This part carries a soft silicone suction cup under a gripper bar and leads vacuum into it. Heights count from the cup's flat top face.

- **Above:** an M5 port, 6H (crests at 4.13 mm), 5.5 mm deep, countersunk to 5 mm, with an 8 mm spot face. The part must seat on that face, at most 8 mm above the cup.
- **Below:** the cup's collar, 4.5 mm bore when free, reaches 3.8 mm down. A pocket follows, 5.3 mm wide at its top, narrowing to 4.5 mm at 6.6 mm down.
- The cup goes on and off by hand, seals against the part without glue, and must stay on at a 6.7 N pull.
- Tightening: 1 N m with a spanner 7 mm across flats and 4 mm thick. Sealant may lower friction to 0.10.
- Clear air way of 2 mm or more; mass 1.5 g at most.
- 20,000 a year.

Tightening decides the material. With sealant, 1 N m pulls the stud with about 1,450 N. Brass would carry it, but weighs 3.1 g in this shape. Aluminium 6061-T6 weighs 1.0 g.

The part is turned from 7 mm hexagon bar, so the spanner flats need no milling. The hexagon is 5 mm high, enough for the spanner.

A 4 mm relief under the thread clears the port's crests and lets the hexagon seat. Over the 2.5 mm bore it leaves 7.7 mm², which sees 210 MPa with the twist, against a yield of 240. A 3.7 mm relief would yield.

Below, a 5.3 mm shank stretches the collar by 18% and seals. A 6.5 mm head with a flat back catches behind it, 3.8 mm down. The head's edge is rounded by 0.2 mm to spare the rubber. It tapers to 4.4 mm, which enters the free collar, and ends at 6.4 mm, inside the pocket.

CAD program (CadQuery, mm):

```python
"""Fitting."""

from math import radians, tan
import cadquery as cq

COLLAR_L = 3.8  # and the shank's length
THREAD_D = 5  # M5 x 0.8 - 6g, ISO 261: mates with an M5 vacuum port
PITCH = 0.8
THREAD_L = 5  # the port's washer or sealant is fitted with the robot's holder
TIP_CHAMFER = 0.5
RELIEF_D = 4  # under the thread's root and the port's crests (4.13); DIN 76's 3.7 would cost the hollow neck a quarter of its section
RELIEF_L = 2 * PITCH
RELIEF_R = 0.4
HEX_AF = 7  # mates with a 7 mm spanner, ISO 272
HEX_H = 5
HEX_D = 7.8  # over the blunted corners
HEX_CHAMFER_ANGLE = 30
BORE_D = 2.5
BORE_CHAMFER = 0.15
SHANK_D = 5.3  # stretches the collar by 12 to 23% over the rubber's tolerance
HEAD_D = 6.5  # its flat back catches behind the collar
HEAD_LAND = 0.6
HEAD_R = 0.2  # keeps the head from cutting the rubber
STEM_L = 6.4
STEM_TIP_D = 4.4  # enters the free collar
TIP_Z = HEX_H + THREAD_L
HEX_CHAMFER = (HEX_D - HEX_AF) / 2 * tan(radians(HEX_CHAMFER_ANGLE))
RELIEF_FLANK = (THREAD_D - RELIEF_D) / 2  # at 45 degrees


def corners(a, b):
    """Selects the sketch's vertices at these points."""
    return cq.selectors.NearestToPointSelector((*a, 0)) + cq.selectors.NearestToPointSelector((*b, 0))


head = [(HEAD_D / 2, -COLLAR_L - HEAD_LAND), (HEAD_D / 2, -COLLAR_L)]
tip = (STEM_TIP_D / 2, -STEM_L)
relief = [(RELIEF_D / 2, HEX_H), (RELIEF_D / 2, HEX_H + RELIEF_L - RELIEF_FLANK)]

# Turned outline: head, shank, the hexagon's chamfered corners, relief and thread
outline = (
    cq.Sketch()
    .polygon([
        (0, -STEM_L), tip, *head, (SHANK_D / 2, -COLLAR_L), (SHANK_D / 2, 0),
        (HEX_AF / 2, 0), (HEX_D / 2, HEX_CHAMFER), (HEX_D / 2, HEX_H - HEX_CHAMFER), (HEX_AF / 2, HEX_H),
        *relief, (THREAD_D / 2, HEX_H + RELIEF_L), (THREAD_D / 2, TIP_Z - TIP_CHAMFER),
        (THREAD_D / 2 - TIP_CHAMFER, TIP_Z), (0, TIP_Z), (0, -STEM_L),
    ])
    .vertices(corners(tip, head[1])).fillet(HEAD_R)
    .reset()
    .vertices(corners(*relief)).fillet(RELIEF_R)
    .reset()
)
fitting = cq.Workplane("XZ").placeSketch(outline).revolve(360, (0, 0, 0), (0, 1, 0))

# Spanner flats
fitting = fitting.intersect(
    cq.Workplane("XY")
    .polygon(6, HEX_AF, circumscribed=True)
    .extrude(TIP_Z, both=True)
    .rotate((0, 0, 0), (0, 0, 1), 30)
)

# Air bore
fitting = fitting.cut(cq.Workplane("XY").circle(BORE_D / 2).extrude(2 * TIP_Z, both=True))
fitting = (
    fitting.edges("%CIRCLE")
    .filter(lambda e: abs(e.radius() - BORE_D / 2) < 1e-6)
    .chamfer(BORE_CHAMFER)
)

result = fitting
```
